Shaft between the elbow gearbox and the roll reducer of a robot forearm; 2,500 a year.

- Datum: the front face of the gearbox wheel's hub, z = 0, going forward.
- Wheel hub: from −50 to 0, bore 45 mm, with a 6 mm keyway.
- Reducer's input hub: from 630 mm on, bore 45 mm, with a 6 mm keyway.
- Lip seal for a 50 mm shaft: from 608 to 618 mm. It is slid over the tube's front end before the reducer is fitted.
- Another tube, 32 mm outside, turns inside this one at its own speed.
- Torque: 16 N m, 41 N m at peak, at up to 2,025 rpm.
- Grease at both ends.

The inner tube sets the bore: 35 mm leaves 1.5 mm all round. With 45 mm seats outside, peak torsion is only 41,000 × 22.5 / 255,000 = 3.6 MPa beside the keyseats.

I start from 42CrMo4 precision tube of 51 mm outside and turn down only the ends, so the long middle stays as bought. The shoulders lie 630 mm apart and stop both hubs. The seats are ground to 45.03 mm for a light press.

Each seat has a keyseat for a 6 × 6 × 18 mm key. The peak force of 1,820 N over the 12 × 2.5 mm that stand in the hub gives 61 MPa. Under the key 1.5 mm of wall remains, which is enough at this torque.

The seal runs on a ground land of 50 mm, 30 mm long. Because it is wider than the seat, the lip passes over the keyseat without touching its edges. At 2,025 rpm the land runs under the lip at π × 0.05 × 2,025 / 60 = 5.3 m/s, and above 4 m/s a lip seal wants 55 HRC. Quenched and tempered 42CrMo4 has only about 30, so the lip would wear a groove and let grease out. I therefore have the land induction-hardened to at least 55 HRC, which this steel reaches, and ground afterwards. The hard layer is 1.5 mm deep after grinding: the 6 mm of wall under it stay tough, and so does the keyseat, which starts 16 mm further on.

The model, in FreeCAD:

```python
"""Roll tube, along z from the elbow's axis: the front face of the wheel's hub, z = 0 in the brief, is at z = 335 here. Each seat has a lead-in and ends at a shoulder. The seal's land is wider than the seat, so its lip passes clear of the keyseat."""

import FreeCAD as App
import Part
from FreeCAD import Vector

X, Z = Vector(1, 0, 0), Vector(0, 0, 1)
TIGHT = 0.015  # on the radius: a press fit
KEY_DEPTH = 3.5  # DIN 6885, depth in the shaft
seat, bore, start, end = 45, 35, 286, 1005  # seat, bore, from z, to z
d, first, last = 51, 335, 965  # outside, z of the two shoulders
SEAL_LAND_D, SEAL_LAND = 50, 30  # induction-hardened to at least 55 HRC, 1.5 deep after grinding


def turned(profile):
    """A body of revolution from corners (radius, height)."""
    points = [Vector(r, 0, z) for r, z in profile]
    face = Part.Face(Part.makePolygon(points + points[:1]))
    return face.revolve(Vector(0, 0, 0), Z, 360)


def keyseat(d, width, length, middle):
    floor = d / 2 - KEY_DEPTH
    r = width / 2
    low, high = middle - (length - width) / 2, middle + (length - width) / 2
    outline = Part.Wire([
        Part.LineSegment(Vector(floor, r, low), Vector(floor, r, high)).toShape(),
        Part.Arc(Vector(floor, r, high), Vector(floor, 0, high + r), Vector(floor, -r, high)).toShape(),
        Part.LineSegment(Vector(floor, -r, high), Vector(floor, -r, low)).toShape(),
        Part.Arc(Vector(floor, -r, low), Vector(floor, 0, low - r), Vector(floor, r, low)).toShape(),
    ])
    return Part.Face(outline).extrude(X * (KEY_DEPTH + 1))


TUBE_KEY = (6, 18)
TUBE_KEYS = (308, 990)

rear = front = seat / 2 + TIGHT
r, land = d / 2, SEAL_LAND_D / 2
nose = [(r, last - SEAL_LAND), (land, last - SEAL_LAND), (land, last - 1.7), (land - 1, last)]

tube = turned([(bore / 2, start), (rear - 0.5, start), (rear, start + 1), (rear, first), (r, first), *nose, (front, last), (front, end - 1), (front - 0.5, end), (bore / 2, end)])

result = tube.cut([keyseat(seat, *TUBE_KEY, z) for z in TUBE_KEYS])
Part.show(result)
```
